On each end of a wrist's 25 mm shaft, a ring sets the distance between a 6005 ball bearing and the lever that swings the gripper. From the shaft's middle, the bearing's outer face is at 41 mm, and its inner ring is 32 mm across. At one end a fixed cover surrounds the ring, with a 41 mm opening and its outer face at 53 mm; the lever must clear that face by at least 1 mm. Where the lever meets the ring, its bore is chamfered to 26 mm, and an 8 mm wide keyway reaches 15.8 mm from the axis. An end screw clamps lever, ring and bearing together with about 16 kN. Allow for 240 rings a year.

The ring is 14 mm long, which puts the lever at 55 mm and leaves 2 mm to the cover.

The clamping force has to go through the bearing's inner ring alone. An outside diameter of 31 mm stays within its 32, and turns in the cover's opening with 5 mm to spare all round. The bore is 25.1 mm, a free slip over the shaft.

Inside its broken edge, the end face has 0.785 x (30.4² - 25.1²) = 231 mm², but neither neighbour touches all of it. The lever's chamfer and keyway leave 0.785 x (30.4² - 26²) - 18 = 177 mm², on which 16 kN presses with 90 MPa. The bearing's bore is rounded by up to 1 mm, which leaves 0.785 x (30.4² - 27²) = 153 mm² and 105 MPa. Free-cutting steel carries that unhardened, and it suits a ring that is turned and bored from bar, parted off and faced. The outer edges are broken by only 0.3 mm, to keep that face.

The model, in CadQuery:

```python
"""Lever spacer. z = 0 is the bearing's outer face, 41 mm from the shaft's middle, and +z points to the lever."""

import cadquery as cq

EDGE = 0.3
SHAFT = 25
SLIP = 0.1
SPACER_D = 31
LEVER_SPACER_L = 14


def make_lever_spacer():
    return (
        cq.Workplane("XY")
        .circle(SPACER_D / 2)
        .extrude(LEVER_SPACER_L)
        .faces("<Z or >Z")
        .edges()
        .chamfer(EDGE)
        .cut(cq.Workplane("XY").circle((SHAFT + SLIP) / 2).extrude(LEVER_SPACER_L))
    )


result = make_lever_spacer()
```
